Three tin-plated ferrules lie side by side in a cable plug, and this piece connects them electrically to the cast shell half above. Taking the plane of the cable axes as datum, the ferrules' top ridges stand at 5.3 mm, spaced 11.6 mm apart, and the shell's recess has its floor at 7.2 mm, where it measures 28.2 by 4.0 mm and widens by 2° a side toward the ferrules. The piece is laid in before the shell closes and must stay there while the half is handled; it works in dry air at up to 60 °C, and 400,000 are wanted each year.

The gap over each ridge is 7.2 - 5.3 = 1.9 mm, and it varies with three crimps and a casting. A metal spring would need its own tool and a fixing. Conductive foam takes up the variation and follows all three ridges at once.

I make it 3 mm thick, so it is squeezed by 1.1 mm, rather more than a third, at each ridge. At 27.6 mm wide it clears the recess ends by 0.3 mm and still runs 2.2 mm past the outer ridges. At 4.2 mm long it is 0.2 mm over the recess floor, so the drafted walls nip it and it needs no glue.

A plain rectangle with 0.5 mm corner radii is stamped from stock sheet with a steel-rule die, which is cheap to make and to replace.

CAD program (CadQuery, mm):

```python
"""Braid pad, drawn unsqueezed: x along the cables, y across them, z from its ferrule side up to the recess floor.

z = 0 lies 4.2 mm above the plane of the cable axes.
"""

import cadquery as cq

PAD_W, PAD_L, PAD_T = 27.6, 4.2, 3  # conductive foam, squeezed by a third between the ferrules and each half

pad = (
    cq.Workplane("XY")
    .box(PAD_L, PAD_W, PAD_T, centered=(True, True, False))
    .edges("|Z")
    .fillet(0.5)
)

result = pad
```
